This housing holds a worm and a toothed quadrant that turn a valve stem by 90°, outdoors and packed with grease; 600 a year. Origin: stem axis at worm height, with the worm along x at y = -95. Below, at z = -37, a yoke offers a 100 mm register and four 13.5 mm holes on 140, at 45° to x. The quadrant has a 64.92 mm journal under a 76 mm shoulder at z = -18, and teeth 32 wide that reach 78.2 mm radius. A cover with a 161.95 mm spigot and four M6 screws on 173, also at 45°, closes the top at z = 33.5. The worm, 45.6 across, runs between 42 x 11 thrust bearings outside x = ±47, with a 23 x 20 tail bush at the right; an end cover with a 46.97 mm spigot and six M6 screws on 58 closes x = -83. Adjustable stops must meet the quadrant at x = ±56, y = 25. Loads: worm thrust 10.5 kN either way, journal 10 kN, each stop 14 kN.

Worm, journal and stop loads meet in this box, so I make it one ductile-iron sand casting round a single core: a 187 mm drum crossed by the worm's barrel.

The chamber is bored to 162 mm, 2.8 clear of the teeth, and also centres the cover. Its floor at -18 carries the quadrant's shoulder, and the 65 mm hole below it is the journal. The base is 170 mm across with a 99.9 mm spigot and four M12 threads.

The worm's bores step down from the left: 47, 43, then 23 mm. One setting bores them in line, and the right end stays closed, so only one end needs a seal. The step at x = 58 takes the thrust to the right; to the left it goes into the end cover.

At the back, two bosses take M16 stop bolts in 25 mm of full thread; the chamber's wall is round, so on the outer side the thread runs on to 41. Each has a recess for an O-ring under its locknut.

CAD program (CadQuery, mm):

```python
"""Gear housing."""

import math
import cadquery as cq

DRAFT, CAST_FILLET = 1.5, 3  # draft in degrees, and radius of the cast fillets
EDGE_BREAK = 0.5  # of the cut edges that a hand meets
MOUNT_D, MOUNT_CIRCLE = 170, 140
SPIGOT_D, SPIGOT_H, SPIGOT_PLAY = 100, 3, 0.1
CENTRES = 95
WHEEL_HUB_D = 65
WHEEL_SHOULDER_Z = 18
STOP_D = 16
STOP_X = 56
STOP_Y = 25
STOP_BOSS_D = 32
STOP_BOSS_Y = 93
WORM_SHOULDER = 47
WORM_END = 78
TAIL_BUSH_D = 23
TAIL_LEAD_IN = 0.6
STOP_SEAL_D = 19.25
STOP_SEAL_DEPTH = 2.6
THRUST_OD = 42  # outside diameter of the housing washer
THRUST_H = 11  # height
GEAR_BASE, DRUM_FOOT, DRUM_TOP, DRUM_D = -37, -26, 33.5, 187
BARREL_WAIST_D, BARREL_END_D, BARREL_WAIST, BARREL_LEFT, BARREL_RIGHT = 66, 72, 62, -83, 87
CHAMBER_D = 162
WORM_ROOM_D, WORM_ROOM, END_BORE, THRUST_ROOM_D = 53, 37, 47, 43
COVER_SEAT_D, END_SEAT_D = 193, 76  # faced for the two covers
COVER_SEAT_ARC = 300  # so far round the drum that seat has an edge; the rest runs out over the barrel
COVER_CIRCLE = 173
END_CIRCLE = 58
END_SCREWS = 6
TAPPED = {"cover": 16, "end": 16}  # depths
TAPER = math.tan(math.radians(DRAFT))
THRUST_SEAT = WORM_SHOULDER + THRUST_H
WORM_BORES = [(END_BORE, 4 - WORM_ROOM), (THRUST_ROOM_D, THRUST_SEAT), (TAIL_BUSH_D, WORM_END + 2)]  # across, to
STOP_WALL_Y = math.sqrt(CHAMBER_D ** 2 - (2 * STOP_X + STOP_D) ** 2) / 2  # where a stop bolt is clear of the chamber's wall
WORM_PLANE = cq.Plane.XY(origin=(0, -CENTRES, 0))
ALONG_X, ALONG_Y = ((0, 0, 0), (1, 0, 0)), ((0, 0, 0), (0, 1, 0))  # axes of revolution, in the sketch's own plane


def outline(points, plane="XZ"):
    """A closed sketch through (u, v) corners; a third number rounds that corner."""
    corners = [p[:2] for p in points]
    sketch = cq.Sketch().polygon([*corners, corners[0]])
    for u, v, radius in (p for p in points if len(p) == 3):
        sketch = sketch.vertices(cq.selectors.NearestToPointSelector((u, v, 0))).fillet(radius).reset()
    return cq.Workplane(plane).placeSketch(sketch)


def square(circle, z=0):
    """Four places on a bolt circle, at 45 degrees to the axes."""
    side = circle * math.sqrt(0.5)
    return cq.Workplane("XY", origin=(0, 0, z)).rarray(side, side, 2, 2)


def rims(part, diameter):
    """The round edges of that diameter."""
    return part.edges().filter(lambda edge: edge.geomType() == "CIRCLE" and abs(2 * edge.radius() - diameter) < 0.001)


def housing_outside():
    """The casting's outside, solid, running on past the faces that are machined; it is parted at the worm's axis."""
    end, waist, drum = BARREL_END_D / 2, BARREL_WAIST_D / 2, DRUM_D / 2 + DRUM_TOP * TAPER
    bottom, top, left = GEAR_BASE - 10, DRUM_TOP + 10, BARREL_LEFT - 10
    # drum on its mounting base
    housing = outline([(0, bottom), (MOUNT_D / 2 + (bottom - DRUM_FOOT) * TAPER, bottom), (MOUNT_D / 2, DRUM_FOOT - 2, 4),
                       (drum + DRUM_FOOT * TAPER, DRUM_FOOT, 4), (drum, 0, 30), (drum - top * TAPER, top), (0, top)], "YZ").revolve(360, *ALONG_Y)
    # worm barrel with a boss at each end
    barrel = outline([(left, 0), (left, -end), (-BARREL_WAIST - 2, -end, 3), (1 - BARREL_WAIST, -waist, 4), (BARREL_WAIST - 1, -waist, 4),
                      (BARREL_WAIST + 2, -end, 3), (BARREL_RIGHT, -end, 6), (BARREL_RIGHT + 1, 0)], WORM_PLANE).revolve(360, *ALONG_X)
    # only the curves where two bodies meet are neither straight nor round
    housing = housing.union(barrel)
    housing = housing.edges().filter(lambda edge: edge.geomType() not in ("LINE", "CIRCLE")).fillet(CAST_FILLET)
    # bosses of the stop bolts
    bosses = (
        cq.Workplane("XZ", origin=(0, STOP_WALL_Y, 0))
        .pushPoints([(-STOP_X, 0), (STOP_X, 0)])
        .circle(STOP_BOSS_D / 2)
        .extrude(-(STOP_BOSS_Y - STOP_WALL_Y + 10))
    )
    housing = housing.union(bosses)
    return (
        housing.edges()
        .filter(lambda edge: edge.geomType() not in ("LINE", "CIRCLE") and edge.Center().y > 0)
        .fillet(CAST_FILLET)
    )


def housing_room():
    """The wheel's chamber and the cored room of the worm."""
    floor = -WHEEL_SHOULDER_Z
    chamber = outline([(0, floor), (CHAMBER_D / 2, floor, 0.5), (CHAMBER_D / 2, DRUM_TOP + 10), (0, DRUM_TOP + 10)]).revolve(360, *ALONG_Y)
    worm_room = outline([(-WORM_ROOM - 2, 0), (-WORM_ROOM - 2, THRUST_OD / 2 - 2), (2 - WORM_ROOM, WORM_ROOM_D / 2, CAST_FILLET),
                         (WORM_ROOM - 2, WORM_ROOM_D / 2, CAST_FILLET), (WORM_ROOM + 2, THRUST_OD / 2 - 2), (WORM_ROOM + 2, 0)],
                        WORM_PLANE).revolve(360, *ALONG_X)
    return chamber.union(worm_room)


spigot, under = (SPIGOT_D - SPIGOT_PLAY) / 2, GEAR_BASE - SPIGOT_H
housing = housing_outside().cut(housing_room())

# base with its spigot, the cover's seat, and the lower journal
housing = housing.intersect(
    outline([(0, under), (spigot - 0.5, under), (spigot, under + 0.5), (spigot, GEAR_BASE), (DRUM_D, GEAR_BASE), (DRUM_D, DRUM_TOP + 5),
             (COVER_SEAT_D / 2 + 5, DRUM_TOP + 5), (COVER_SEAT_D / 2, DRUM_TOP), (0, DRUM_TOP)]).revolve(360, *ALONG_Y)
)
housing = housing.cut(cq.Workplane("XY", origin=(0, 0, under - 1)).circle(WHEEL_HUB_D / 2).extrude(1 - under))
housing = rims(housing, WHEEL_HUB_D).chamfer(1)
housing = rims(housing, CHAMBER_D).edges(">Z").chamfer(0.5)

# face and seat of the end cover, thrust bearing seat and bush seat, in line
end_plane = cq.Plane.YZ(origin=(BARREL_LEFT, -CENTRES, 0))
housing = housing.cut(cq.Workplane(end_plane).circle(END_SEAT_D / 2).extrude(-20))
for across, to in WORM_BORES:
    housing = housing.cut(cq.Workplane(end_plane).circle(across / 2).extrude(to - BARREL_LEFT))
lead_in = cq.Solid.makeCone(  # lead-in, sunk with a drill's point
    TAIL_BUSH_D / 2 + TAIL_LEAD_IN, TAIL_BUSH_D / 2, 0.6 * TAIL_LEAD_IN, cq.Vector(THRUST_SEAT, -CENTRES, 0), cq.Vector(1, 0, 0)
)
housing = housing.cut(cq.Workplane(obj=lead_in))
housing = housing.cut(
    cq.Workplane(end_plane).polarArray(END_CIRCLE / 2, 0, 360, END_SCREWS).circle(6 / 2).extrude(TAPPED["end"])
)

# tapped holes, and the seats of the locknuts
housing = housing.cut(square(MOUNT_CIRCLE, GEAR_BASE).circle(12 / 2).extrude(-GEAR_BASE))
housing = housing.cut(square(COVER_CIRCLE, DRUM_TOP).circle(6 / 2).extrude(-TAPPED["cover"]))
for across, depth in [(STOP_BOSS_D + 12, -20), (STOP_D, STOP_BOSS_Y - STOP_Y), (STOP_SEAL_D, STOP_SEAL_DEPTH)]:
    housing = housing.cut(
        cq.Workplane("XZ", origin=(0, STOP_BOSS_Y, 0))
        .pushPoints([(-STOP_X, 0), (STOP_X, 0)])
        .circle(across / 2)
        .extrude(depth)
    )

# broken edges round the base, the barrel's end, the stop bosses and the cover's seat
base_edges = housing.edges().filter(lambda edge: abs(edge.Center().z - GEAR_BASE) < 0.001).vals()
housing = housing.newObject(
    [
        max(base_edges, key=lambda edge: edge.Length()),
        *rims(housing, BARREL_END_D).edges("<X").vals(),
        *rims(housing, STOP_BOSS_D).vals(),
    ]
).chamfer(EDGE_BREAK)
land = DRUM_D / 2 - EDGE_BREAK
housing = housing.cut(
    outline([(land - 1, DRUM_TOP + 1), (land + 1.5, DRUM_TOP - 1.5), (land + 4, DRUM_TOP + 1)], "YZ")
    .revolve(COVER_SEAT_ARC, *ALONG_Y)
    .rotate((0, 0, 0), (0, 0, 1), -COVER_SEAT_ARC / 2)
)

result = housing
```
